A drone's rear frame needs a top plate that holds two arm roots and frames the battery's shaft. Datum: frame centre, x right, y rearward, in mm. The roots point inward at 45° from (±240, 300); each pushes inward with 3.3 kN on one 8 mm dowel 86 along its line, with M5 screws 5.5 to either side at 72 and 100. M6 beam bolts pass at (±182, 132), (±182, 188) and (±95, 325). Four 18 mm posts stand below at (±126, 172) and (±126, 266), with M5 threads. The battery, 240 × 132 about (0, 219), slides through and has 18.6 mm grooves round the posts. Its guides need M4 threads at (±149, 179) and (±149, 259); its socket takes M4 screws from below at (±45, 301), and its leads drop through at (0, 302), 39 × 9. A tank fills |x| < 161 ahead of y = 138. Use is outdoors and wet; 200 a year.

One dowel per root takes the whole push, and that sets the thickness: 3,340 N / (8 × 3 mm) = 139 MPa in bearing, about half the yield of 6061-T6. The hole is drilled and reamed to 7.98 mm through plate and root together, once the root's screws are tight, for a tight dowel.

The plate is laser-cut, edge-broken and anodised. It is a U round the battery, open toward the tank, with inner edges at x = ±123 and y = 288. That leaves 3 mm beside and behind the pack. At each post a round tongue of 8 mm radius reaches into the battery's groove, so that the post's screw has metal all round it, and the groove still clears it by 1.3 mm.

Side strips 73 mm wide link the roots to the beam bolts. The guides' threads are clinch nuts in drilled 5.4 mm seats. The lead window is 44 × 14 mm with 6 mm corners.

The part in CadQuery (millimetres):

```python
"""Upper rear deck."""

import cadquery as cq

HINGE_X = 240
HINGE_Y = 300
HEADINGS = (225, 315, 45, 135)  # arms 1 to 4: front left, front right, rear right, rear left
SIDES = ((-1, -1), (1, -1), (1, 1), (-1, 1))
CLEAR = {3: 3.4, 4: 4.5, 5: 5.5, 6: 6.6}
CLINCH = {4: (5.4, 7.9), 5: (6.4, 8.7)}  # seat and body of a self-clinching nut
ROOT_TOP_SCREWS = [(x, y) for x in (-72, -100) for y in (-5.5, 5.5)]
DOWEL_D = 8
ROOT_TOP_DOWELS = [(-86, 0)]
DOWEL_PRESS = 0.02  # the dowels' holes are reamed under size, so that every dowel is tight
DOWEL_HOLE = DOWEL_D - DOWEL_PRESS
DECK_T = 3
REAR_DECK = [(135, 365, 15), (180, 320, 15), (180, 272, 8), (212, 240, 6), (212, 222, 6), (196, 206, 6), (196, 120, 6), (168, 120, 6), (168, 146, 6), (123, 146, 4), (123, 288, 6)]
BEAM_X = 182
BEAM_BOLTS_Y = (132, 188)
CROSS_Y = 325
CROSS_BOLT_X = 95
BATTERY_Y = 219
POST_X = 126
POST_Y = 47
POST_D = 18
POSTS = [(x, BATTERY_Y + y) for x in (-POST_X, POST_X) for y in (-POST_Y, POST_Y)]
GUIDE_SCREWS = [(23, y) for y in (-40, 40)]
PORT_Y = 306
PORT_SCREW_X = 45
WINDOW_R = 6
PORT_WINDOW = (0, 302, 44, 14)


def both_sides(half):
    """The corners of one side, and their mirror images."""
    return [*half, *[(-c[0], *c[1:]) for c in half[::-1]]]


CORNERS = [cq.Location(cq.Vector(sx * HINGE_X, sy * HINGE_Y, 0), cq.Vector(0, 0, 1), heading) for (sx, sy), heading in zip(SIDES, HEADINGS)]


def plan_of(place, points):
    return [(place * cq.Location(cq.Vector(x, y, 0))).toTuple()[0][:2] for x, y in points]


ROOTS = [p for corner in CORNERS[2:] for p in plan_of(corner, ROOT_TOP_SCREWS)]
DOWELS = [p for corner in CORNERS[2:] for p in plan_of(corner, ROOT_TOP_DOWELS)]
BOLTS = [(side * BEAM_X, y) for side in (-1, 1) for y in BEAM_BOLTS_Y] + [(side * CROSS_BOLT_X, CROSS_Y) for side in (-1, 1)]
GUIDE_NUTS = [(side * (POST_X + x), BATTERY_Y + y) for side in (-1, 1) for x, y in GUIDE_SCREWS]
PORT_SCREWS = [(side * PORT_SCREW_X, PORT_Y - 5) for side in (-1, 1)]

# Plate with rounded corners
corners = both_sides(REAR_DECK)
deck = cq.Workplane("XY").polyline([c[:2] for c in corners]).close().extrude(DECK_T)
for x, y, radius in corners:
    deck = deck.edges(cq.selectors.NearestToPointSelector((x, y, DECK_T / 2))).fillet(radius)

# Tongues under the battery posts
deck = deck.union(cq.Workplane("XY").pushPoints(POSTS).circle(POST_D / 2 - 1).extrude(DECK_T))

# Holes
for points, diameter in (
    (ROOTS + POSTS, CLEAR[5]),
    (BOLTS, CLEAR[6]),
    (GUIDE_NUTS, CLINCH[4][0]),
    (DOWELS, DOWEL_HOLE),
    (PORT_SCREWS, CLEAR[4]),
):
    deck = deck.cut(cq.Workplane("XY").pushPoints(points).circle(diameter / 2).extrude(DECK_T))

# Port window
x, y, w, h = PORT_WINDOW
window = cq.Workplane("XY").center(x, y).rect(w, h).extrude(DECK_T).edges("|Z").fillet(WINDOW_R)

result = deck.cut(window)
```
